- Joins the end of a boom to the two cheek plates that hold a cable sheave.
- Boom: steel tube, 40 mm wide and 60 mm high, cut square. Datum is its centre line at that end.
- Cheeks: 4 mm steel, with inner faces 46 mm to either side. Their rear edges start level with the tube's end and run from 34 mm below the centre line to 36 mm above.
- The sheave's rim comes within 21 mm of the tube's end.
- In the worst snag one cheek pushes back along the boom with 870 N, 26 mm outside the tube's wall.
- The tube must be closed against rain.
- It works outdoors; 120 are needed a year.

The cheeks stand wider apart than the tube, so the web works as a short cantilever on each side. The moment is 870 N × 26 mm = 22.6 N m, across the web's full height.

I make that height 70 mm, so the web supports the whole rear edge of each cheek, and its width 92 mm, to fit between them. At 4 mm thick its section modulus is 70 × 4² / 6 = 187 mm³ and the stress about 120 MPa. A 3 mm plate would reach 215 MPa, too close to the 235 MPa yield of S235.

It is a plain laser-cut rectangle that welds to tube and cheeks alike and covers the tube's open end. With 4 mm used up, 17 mm remain to the sheave's rim.

The part in CadQuery (millimetres):

```python
"""Fork web. X runs up, Y across, and Z from the tube's end toward the sheave; the origin lies 1 mm above the boom's centre line."""

import cadquery as cq

FORK_GAP = 92
FORK_WEB_THICK = 4
FORK_UNDER = 34
FORK_OVER = 36

length = FORK_UNDER + FORK_OVER
wide = FORK_GAP
thick = FORK_WEB_THICK

result = cq.Workplane("XY").box(length, wide, thick, centered=(True, True, False))
```
